A quadcopter's battery slides in from the tail under the main circuit board. Please design the piece between them, which guides the one and carries the other. Datum: ground level midway between the rotors, nose at −y, x to the left, mm.

- Hull: top face z 43.6, screws at (±19.6, −32.6) and (±19.6, 28.5). Two latches just below it must not lift out.
- Battery: 32.8 wide, top z 52.2, front at y −32 when home, with a 1.8 bevel on its upper left edge and 1 mm radii on the others. It must not enter upside down, and must meet four contact blades at its front squarely. The blades come down from above during assembly, over a width of 8.1.
- Main board: underside z 54, screws at (±18.3, −19) and (±18.3, 6). A thumb presses its switch at (0, −18.6) with 2.6 N.
- GPS module: 22 wide and 18 long, centred at (0, 39.5), with 1.8 holes at (9.3, 33) and (−9.3, 41.5), which set its heading.
- Top shell: inner faces 21.85 from the centreline.

The battery warms in flight. Yearly need: 60,000.

The piece is an ABS moulding shaped like a bridge: side walls 1.2 mm thick at the foot, a 1.0 mm roof and a flange at the bottom. The core fills the passage from below.

The passage gives the battery 0.3 mm a side, flares at the tail to let it in, and narrows to 0.15 mm over the last 8 mm so that the plug meets the blades squarely. A 45° rib in the upper left corner near the mouth clears the battery's bevel by 0.3 mm, but blocks a corner with a 1 mm radius by about 0.9 mm. Pushed against the right wall, the battery gains 0.3 × 0.71 = 0.2 mm, which leaves about 0.7 mm to stop a firm push. This takes a bevel of 2.4 mm, which the battery's designer is asked for: with 1.8 mm only 0.3 mm would be left, too little, and upside down the battery could meet the blades with its poles swapped. A battery that still has the 1.8 mm bevel overlaps the rib by 0.1 mm and rubs on it, so the two pieces must change together.

The flange reaches 21.6 mm from the centreline. It covers the latches and centres the top shell with 0.25 mm a side. Four bosses carry the board at z 54, and a short post under the switch takes the thumb's push.

Six windows, 10 × 12 mm, let heat out through the roof. A notch at the front passes the contact blades as the board is lowered. Two pins set the GPS module's heading, but alone they don't keep it from sitting back to front: turned half round, it fits the same pins 4.5 mm further forward, and its compass reads 180° wrong. So a third post, 2 mm across and 4.2 mm high like the pins, stands on the roof at (6.5, 28.5). It is 1 mm clear of a module placed rightly, but under one turned round, which then can't lie flat.

The part in FreeCAD (millimetres):

```python
"""Battery tunnel."""

import math
import FreeCAD as App
import Part
from FreeCAD import Vector

WALL = 1.2
THIN = 1.0
DRAFT, SKIN_DRAFT, SHUT_OFF = 0.6, 1.0, 3
PLAY = 0.1
CORNER = WALL / 2
ROOT = WALL / 4
BOSS, PILOT, PILOT_DEEP, CLEAR, WELL = 3.8, 1.3, 5, 2.0, 3.6  # for 1.7 mm thread-forming screws
SIDES = (1, -1)
SEAM = 43.6
BUTTON_Y = -18.6
DECK_TOP = SEAM + WALL
TUNNEL_SCREWS = [(s * 19.6, y) for s in SIDES for y in (-32.6, 28.5)]
PACK_HALF = 16.4
PACK_FRONT = -32
PACK_TOP = 52.2
PACK_KEY = 2.4  # the bevel asked for on the battery's upper left edge only: it enters neither upside down nor back to front
CONTACT_PITCH = 2.5
CONTACT_L = 4
BAY_HALF, BAY_TOP, TUNNEL_END, THROAT, MOUTH = 16.7, 52.5, 49, 0.15, 0.5
TUNNEL_TOP = BAY_TOP + THIN
BOARD_Z = 54
BOARD_SCREWS = [(s * 18.3, y) for s in SIDES for y in (-19, 6)]
GPS_Y = 39.5
GPS_PIN = 1.6
GPS_PINS = [(9.3, -6.5), (-9.3, 2)]  # they set the compass's heading, but also take the module turned half round
GPS_POST, GPS_POST_D = (6.5, 28.5), 2  # so this post stands in the way of a turned module, and clear of one placed rightly


def lean(height, draft=DRAFT):
    return abs(height) * math.tan(math.radians(draft))


def whole(half):
    """The outline that is symmetric about x = 0."""
    return [*half, *((-x, y) for x, y in reversed(half))]


def rib(half, y0, y1, root, tip, end_draft=DRAFT):
    """A block, symmetric about x = 0, with that outline at its root, drafted toward its tip."""
    dx, dy = lean(tip - root), lean(tip - root, end_draft)
    # a wedge narrows along y, so it is drawn lying down and then stood up
    wedge = Part.makeWedge(-half, root, -y1, -y1 + dy, -half + dx, half, tip, -y0, -y0 - dy, half - dx)
    return wedge.rotated(Vector(0, 0, 0), Vector(1, 0, 0), 90)


def posts(places, d, root, tip, draft=DRAFT):
    """Round bosses or wells, d across at the tip and wider at the root."""
    low, high = d / 2 + lean(tip - root, draft), d / 2
    if tip < root:
        low, high = high, low
    return [Part.makeCone(low, high, abs(tip - root), Vector(x, y, min(root, tip))) for x, y in places]


def bores(places, d, z0, z1):
    return [Part.makeCylinder(d / 2, z1 - z0, Vector(x, y, z0)) for x, y in places]


def pilots(places, d, face, deep):
    """Tapered holes for thread-forming screws, d across at half their depth."""
    return posts(places, d - lean(deep, SKIN_DRAFT), face, face - deep, SKIN_DRAFT)


def window(x, y, length, width, radius):
    """A cutter through the tunnel's roof, with rounded corners."""
    box = Part.makeBox(length, width, TUNNEL_TOP - PACK_TOP, Vector(x - length / 2, y - width / 2, PACK_TOP))
    middle = (PACK_TOP + TUNNEL_TOP) / 2
    return box.makeFillet(radius, [e for e in box.Edges if abs(e.CenterOfMass.z - middle) < 0.01])


def tunnel_body(half, top):
    body = rib(half, PACK_FRONT, TUNNEL_END, SEAM, top, SHUT_OFF)
    edges = [e for e in body.Edges if abs(e.CenterOfMass.z - top) < 0.01 and abs(e.CenterOfMass.x) > 1]
    return body.makeFillet(CORNER + top - BAY_TOP, edges)


def battery_passage():
    """It flares at the mouth, and narrows before the last 8 mm to lead the plug onto the blades."""
    stations = [
        (PACK_FRONT - 5, THROAT),
        (PACK_FRONT + 8, THROAT),
        (PACK_FRONT + 14, BAY_HALF - PACK_HALF),
        (TUNNEL_END - 2, BAY_HALF - PACK_HALF),
        (TUNNEL_END + 1, BAY_HALF - PACK_HALF + 1.4 * MOUTH),
    ]
    slope = math.radians(DRAFT)
    sections = []
    for y, play in stations:
        half, top = PACK_HALF + play, PACK_TOP + play
        # centre of the rounded upper corner
        cz = top - CORNER
        cx = half - lean(cz - SEAM) - CORNER / math.cos(slope)
        arc = [(cx + CORNER * math.cos(a), cz + CORNER * math.sin(a)) for a in (slope, (slope + math.pi / 2) / 2, math.pi / 2)]
        p = [Vector(x, y, z) for x, z in whole([(half, SEAM), *arc])]
        curves = [
            Part.LineSegment(p[0], p[1]),
            Part.Arc(p[1], p[2], p[3]),
            Part.LineSegment(p[3], p[4]),
            Part.Arc(p[4], p[5], p[6]),
            Part.LineSegment(p[6], p[7]),
            Part.LineSegment(p[7], p[0]),
        ]
        sections.append(Part.Wire([c.toShape() for c in curves]))
    return Part.makeLoft(sections, True, True)


def make_battery_tunnel():
    half = BAY_HALF + WALL
    tunnel = tunnel_body(half, TUNNEL_TOP)
    flange = rib(21.6, TUNNEL_SCREWS[0][1] - 2.4, 31, SEAM, DECK_TOP)  # flange: covers the latches and centres the top shell
    tunnel = tunnel.fuse(flange).removeSplitter()

    # where the tunnel's sides rise from the flange
    side = half - lean(DECK_TOP - SEAM)
    edges = [e for e in tunnel.Edges if abs(e.CenterOfMass.z - DECK_TOP) < 0.01 and abs(abs(e.CenterOfMass.x) - side) < 0.01]
    tunnel = tunnel.makeFillet(CORNER, edges)

    # the bosses are the only cones so far; their rims and seams reach up to the board
    tunnel = tunnel.fuse(posts(BOARD_SCREWS, BOSS, DECK_TOP, BOARD_Z)).removeSplitter()
    edges = [
        e
        for f in tunnel.Faces
        if isinstance(f.Surface, Part.Cone)
        for e in f.Edges
        if max(v.Z for v in e.Vertexes) < BOARD_Z - 0.1
    ]
    tunnel = tunnel.makeFillet(ROOT, edges)
    tunnel = tunnel.cut(battery_passage())

    tunnel = tunnel.cut(posts(TUNNEL_SCREWS, WELL - 0.3, DECK_TOP + 1, DECK_TOP))  # seats for the screws' heads
    tunnel = tunnel.cut(pilots(BOARD_SCREWS, PILOT, BOARD_Z, PILOT_DEEP + 2) + bores(TUNNEL_SCREWS, CLEAR, SEAM, DECK_TOP))

    windows = [window(x, y, 10, 12, 2) for x in (-7.5, 7.5) for y in (-18, -1, 16)]  # air windows
    # the header's blades come down through this notch
    windows.append(window(0, PACK_FRONT, 4 * CONTACT_PITCH + 1, 2 * CONTACT_L + 1.6, 1))
    tunnel = tunnel.cut(windows)

    added = posts([(0, BUTTON_Y)], 3, TUNNEL_TOP, BOARD_Z - PLAY)  # backs the board under the switch
    added += posts([(x, GPS_Y + y) for x, y in GPS_PINS], GPS_PIN, TUNNEL_TOP, TUNNEL_TOP + 4.2, SKIN_DRAFT)
    added += posts([GPS_POST], GPS_POST_D, TUNNEL_TOP, TUNNEL_TOP + 4.2, SKIN_DRAFT)
    x, z, key = BAY_HALF + 0.3, BAY_TOP + 0.3, PACK_KEY + 0.8  # the key near the mouth, which the battery's bevel passes
    y = TUNNEL_END - 5
    corner = Part.makePolygon([Vector(x, y, z), Vector(x - key, y, z), Vector(x, y, z - key), Vector(x, y, z)])
    added.append(Part.Face(corner).extrude(Vector(0, 2.8, 0)))
    return tunnel.fuse(added).removeSplitter()


result = make_battery_tunnel()
Part.show(result)
```
